On the nose of a cleaning robot's plastic dome, one cover must hold two depth cameras and the water inlet. Datum: the inlet's centre on the dome's skin. The dome is 8 mm thick, gently curved, and leans 16° back at the inlet, with 9.5 mm holes 94 mm to each side. Its opening is 148 mm wide from 48 below to 49 mm above, then narrows to 84 mm and ends 194 mm above. The cameras are 64 x 26 x 14 mm, with their outer lenses 19 mm to each side of the middle: one looks level, 172 mm up and 83 mm back; the other looks 45° down, 92 mm up and 24 mm back. A rubber flap of 130 x 72 x 3 mm, slit for the filling nozzle, closes the inlet, and behind it a hose of 32 mm bore needs 28 mm of grip. Public areas, splashes, cleaning agents. 300 a year.

Camera windows, a flap seat and a hose spigot in one thin shell call for injection moulding. I use ABS with a 3 mm wall, drawn square to the flap, and give the seat, the cup, the spigot and the drain tail 1° of draft.

The outline is a teardrop, about 224 mm across at its widest and narrower toward the top, which covers the dome's opening. It follows the skin with a 0.3 mm gap. Around the lower camera it swells by 33 mm, because that camera stands partly in front of the dome's skin: the middle of its face by 7 mm, its upper edge by 20 mm. On the steep flanks of this bulge the wall thins to about 2.4 mm. Both windows flare outward, to keep their walls out of the picture and to let the mould open. For the picture, 6° at their sides would be too little: at mid-height the near wall would cut an outer lens's view at about 31° in the upper window and 19° in the lower, and depth cameras commonly see 30 to 45° to each side. So the sides flare by 20° in the upper window and 30° in the lower, which clears a view 65° wide and 40° high; a wider camera needs more.

The flap lies in a recess half a millimetre larger all round, with an 11.5 mm deep cup behind it. From the cup a spigot of 25 mm bore runs inward and leaves 30 mm for the hose. It leaves from the cup's middle, because the nozzle comes through the middle of the flap and would pour against the cup's back wall if the spigot sat lower. Alone, it would leave about 15 mL of water standing below its bore after filling, which could run out through the flap's slits. So a drain tail of 6 mm bore leaves at the cup's lower wall, 20 mm to one side of the spigot's middle, clear of the hose. Its floor falls inward by 15°, and it reaches 9 mm further in than the spigot. There it drips into the tank's filling funnel, 13 mm below and 6 mm inside the rim, and needs no hose of its own. Two bosses pass through the dome's holes and are screwed from inside, so no screw shows and none can be undone by the public.

CAD program (FreeCAD, mm):

```python
"""Front pod, with the inlet's centre on the dome's skin as its origin: x up the nose, 16° back from plumb, y to the robot's right, z out of the skin.

The dome's figures and the cameras' places are in the robot's frame: x to the rear, z up from the floor. There the inlet's centre is at (-942, 0, 786).
"""

import math
import FreeCAD as App
import Part
from FreeCAD import Vector

WIDEST_X, NOSE, HALF_WIDTH = -330, 645, 463
SPLIT_Z, DOME_HEIGHT = 660, 508
NOSE_LEAN = 0.195  # share of its length lost at the crown
NOSE_FULL, SIDE_FULL = (7.5, 3.2), (2.9, 3.7)  # fullness at the split and at the crown; 2 is an ellipse
SIDE_TAPER, CROWN_FULL = 0.001, 2.85
SHELL_WALL = 8
POD_WALL = 3
COVER_GAP = 0.3
TEARDROP = [(-68, -154, 106), (-68, 154, 106), (214, 58, 28), (214, -58, 28)]  # up from the flap, y
NOSE_EYES = [((-859, 0, 958), (-1, 0, 0), 28, (20, 20, 19, 2)), ((-918, 0, 878), (-1, 0, -1), 25, (30, 30, 64, 15))]  # place, look, half width, flare
BUMP_Z = 892
BUMP_SIZE = (92, 66)
BUMP_HEIGHT = 33
FLAP_Z = 786
FLAP_SIZE = (130, 72)
POD_BOSS_Y, SPIGOT_REACH = 94, 45
DRAIN_AT, DRAIN_REACH = (-25, 20), 54  # up from the flap's middle, y; it ends over the filling funnel
UP = Vector(0, 0, 1)
FORE = Vector(-1, 0, 0)
RIGHT = Vector(0, 1, 0)
SIDES = (-1, 1)
DRAFT = math.tan(math.radians(1))


def at(point, way, along):
    """A place whose z points along way."""
    return App.Placement(point, App.Rotation(along, way.cross(along), way, "ZXY"))


def outline(points, z=0):
    """A closed wire at height z from corners (x, y, radius)."""
    corners = [Vector(x, y, z) for x, y, _ in points]
    arcs, ends = [], []
    for k, p in enumerate(corners):
        r = points[k][2]
        a = (corners[k - 1] - p).normalize()
        b = (corners[(k + 1) % len(corners)] - p).normalize()
        half = math.acos(a.dot(b)) / 2
        start, end = p + a * (r / math.tan(half)), p + b * (r / math.tan(half))
        middle = p + (a + b).normalize() * (r / math.sin(half) - r)
        arcs.append(Part.Arc(start, middle, end).toShape())
        ends.append((start, end))
    edges = []
    for k, arc in enumerate(arcs):
        edges.append(arc)
        a, b = ends[k][1], ends[(k + 1) % len(ends)][0]
        if (a - b).Length > 1e-6:
            edges.append(Part.makeLine(a, b))
    return Part.Wire(edges)


def oblong(x0, x1, y0, y1, r, z=0):
    return outline([(x0, y0, r), (x1, y0, r), (x1, y1, r), (x0, y1, r)], z)


def drafted_disc(diameter, x, y, z, height):
    """A round solid that widens upwards by a mould's draft."""
    return Part.makeCone(diameter / 2, diameter / 2 + height * DRAFT, height, Vector(x, y, z))


def drafted_stadium(length, width, z, height):
    """A solid with round ends, long in y, that widens upwards by a mould's draft."""
    def rim(rise):
        x, y = width / 2 + rise * DRAFT, length / 2 + rise * DRAFT
        return oblong(-x, x, -y, y, x, z + rise)

    return Part.makeLoft([rim(0), rim(height)], True, True)


def outside(x, y, z):
    """Negative inside the dome's skin, positive outside it."""
    t = (z - SPLIT_Z) / DOME_HEIGHT
    reach = NOSE * (1 - NOSE_LEAN * t)
    along = (abs(x - WIDEST_X) / reach) ** (NOSE_FULL[0] + (NOSE_FULL[1] - NOSE_FULL[0]) * t)
    across = (abs(y) / HALF_WIDTH) ** (SIDE_FULL[0] + (SIDE_FULL[1] - SIDE_FULL[0]) * t + SIDE_TAPER * (x - WIDEST_X))
    return along + across + max(t, 0) ** CROWN_FULL - 1


def gradient(p):
    return [(outside(*(c + 0.05 * (i == k) for i, c in enumerate(p))) - outside(*(c - 0.05 * (i == k) for i, c in enumerate(p)))) / 0.1 for k in range(3)]


def skin_point(start, way):
    """Where a line from inside meets the skin."""
    near, far = 0, 800
    for _ in range(26):
        s = (near + far) / 2
        p = start + way * s
        near, far = (s, far) if outside(p.x, p.y, p.z) < 0 else (near, s)
    return p


def on_nose(y, z):
    """The point on the nose's skin at y and z, and the skin's normal there."""
    p = skin_point(Vector(WIDEST_X, y, z), FORE)
    return p, Vector(*gradient((p.x, p.y, p.z))).normalize()


def patches(points, span):
    """One smooth curve through the points, as edges of span steps each."""
    curve = Part.BSplineCurve()
    curve.interpolate(Points=points, Parameters=[float(k) for k in range(len(points))])
    return [curve.toShape(k, k + span) for k in range(0, len(points) - 1, span)]


def slab(rows, down, span):
    """A solid under the smooth surface through rows of points, with flat ends."""
    def flattened(row):
        across = (row[-1] - row[0]).cross(down).normalize()
        return [p - across * (p - row[0]).dot(across) for p in row]

    rows = [flattened(rows[0]), *rows[1:-1], flattened(rows[-1])]
    wires = [Part.Wire([*patches(row, span), *Part.makePolygon([row[-1], row[-1] + down, row[0] + down, row[0]]).Edges]) for row in rows]
    return Part.makeLoft(wires, True, False, False, 8)


def steps(a, b, count):
    return [a + (b - a) * k / count for k in range(count + 1)]


def funnel(half, flare, wall=0):
    """What a camera looks through, or the outside of its wall; flare is the angle of each of its four sides."""
    def rim(z):
        grow = [(wall + z * math.sin(a)) / math.cos(a) for a in map(math.radians, flare)]
        return oblong(-half - grow[0], half + grow[1], -11 - grow[2], 11 + grow[3], 3 + wall, z)

    return Part.makeLoft([rim(0), rim(60)], True, True)


def flap_place():
    return at(*on_nose(0, FLAP_Z), UP)


def nose_form(wall=0):
    """The front pod as a solid, wall under its skin, in the flap's frame: x up the nose."""
    local = flap_place().inverse()

    def surface_point(y, z):
        rise = COVER_GAP + POD_WALL - wall + BUMP_HEIGHT * max(1 - math.hypot(y / BUMP_SIZE[0], (z - BUMP_Z) / BUMP_SIZE[1]) ** 2.3, 0) ** 2
        p, normal = on_nose(y, z)
        return local.multVec(p + normal * rise)

    form = slab([[surface_point(y, z) for y in steps(-154, 154, 28)] for z in steps(700, 1000, 32)], Vector(0, 0, -110), 4)
    for place, look, half, flare in NOSE_EYES:
        eye = funnel(half, flare, wall)
        eye.Placement = local * at(Vector(*place), Vector(*look).normalize(), RIGHT)
        form = form.cut(eye)
    for length, width, depth in ((FLAP_SIZE[0] + 1, FLAP_SIZE[1] + 1, 0.5), (FLAP_SIZE[0] - 14, FLAP_SIZE[1] - 14, 12)):  # the flap's seat and the cup behind it
        form = form.cut(drafted_stadium(length + 2 * wall, width + 2 * wall, -depth - wall, depth + wall + 5))
    form = form.cut(drafted_disc(25 + 2 * wall, 0, 0, -SPIGOT_REACH, SPIGOT_REACH))  # spigot for the filling hose
    form = form.cut(drafted_disc(6 + 2 * wall, *DRAIN_AT, -DRAIN_REACH, DRAIN_REACH))  # drain tail for the water below the spigot's bore
    return form


def make_front_pod():
    pod = Part.Face(outline(TEARDROP, -70)).extrude(Vector(0, 0, 120))
    pod = pod.common(nose_form())
    pod = pod.cut(nose_form(POD_WALL))
    boss_height = SHELL_WALL + 2.5
    for s in SIDES:
        pod = pod.fuse(drafted_disc(8.4, 0, s * POD_BOSS_Y, -boss_height, boss_height))
    for s in SIDES:
        pod = pod.cut(Part.makeCylinder(3.4 / 2, 9.5 + 1, Vector(0, s * POD_BOSS_Y, -boss_height - 1)))
    return pod


result = make_front_pod()
Part.show(result)
```
